Between a vacuum flange and the 0.7 kg getter cartridge above it, one part must stay on the flange whenever the cartridge is exchanged. It lies on the flange's flat floor, over six M3 tapped holes on a 43.5 mm radius at 5° and 55° and every 120° from each, and carries three standoffs with 5.5 mm round feet and M2.5 threads on a 42 mm radius at 90°, 210° and 330°. It must pass a 101.8 mm bore, leave the middle 53 mm free and keep its upper face clear for a hex key pushed in sideways, in ultra-high vacuum with 450 °C bakes and with the pump in any position; the yearly need is 200.

Only about 7 N of weight hangs on this part, so the screw heads set its sizes. It is a flat ring of 2 mm 316L, laser-cut, then drilled and countersunk. No machining from thick bar is needed, and bare stainless suits the vacuum and the bake.

The outline is a hexagon 90 mm across flats with 20 mm corner radii. That makes 97.7 mm over the corners, 2 mm clear of the port on each side.

The 78 mm bore leaves 6 mm of metal at the flats, enough for the 5.5 mm standoff feet. An M3 countersink is 6.4 mm wide and would not fit there, so those six holes sit 5° from the corners, where the ring is over 9 mm wide.

The M3 holes are countersunk from above, which keeps the key's path clear. The standoffs' holes are countersunk from below, so that their heads lie under the face and the ring rests flat on the floor.

The model, in build123d:

```python
"""Base ring."""

from math import cos, radians, sin
from build123d import *

SCREWS = {2: (0.4, 2.4, 3.8, 4.6, 1.9), 2.5: (0.45, 2.9, 4.7, 5.6, 2.8), 3: (0.5, 3.4, 5.5, 6.4, 3.1)}
BASE_M = 3
POST_M = 2.5
STACKS = 6
HEX_AF, HEX_CORNER, PLATE_T = 90, 20, 2  # 97.7 over the rounded corners
BASE_BORE, BASE_SCREW_R, BASE_SCREW_SPREAD = 78, 43.5, 25
VALLEY_R, TIE_ANGLE, STANDOFF_ANGLE = 42, 30, 90


def polar(r, angle):
    return r * cos(radians(angle)), r * sin(radians(angle))


def circle_of(r, count, start=0):
    return [polar(r, start + 360 / count * k) for k in range(count)]


def base_screw_places(turn=0):
    return [p for side in (-1, 1) for p in circle_of(BASE_SCREW_R, 3, turn + TIE_ANGLE + side * BASE_SCREW_SPREAD)]


STANDOFFS = circle_of(VALLEY_R, 3, STANDOFF_ANGLE)


def hexagon(inset=0):
    with BuildSketch() as outline:
        RegularPolygon(HEX_AF / 2 - inset, STACKS, major_radius=False)
        fillet(outline.vertices(), HEX_CORNER - inset)
    return outline.sketch


def countersunk(thread, places, z, from_below=False):
    """Countersunk screw holes in the piece that is being built."""
    _, hole, _, sink, _ = SCREWS[thread]
    with Locations([Location((x, y, z), (180 * from_below, 0, 0)) for x, y in places]):
        CounterSinkHole(hole / 2, sink / 2, PLATE_T, 90)


with BuildPart() as base:
    with BuildSketch():
        add(hexagon())
        Circle(BASE_BORE / 2, mode=Mode.SUBTRACT)
    extrude(amount=PLATE_T)
    countersunk(BASE_M, base_screw_places(), PLATE_T)
    countersunk(POST_M, STANDOFFS, 0, from_below=True)

result = base.part
```
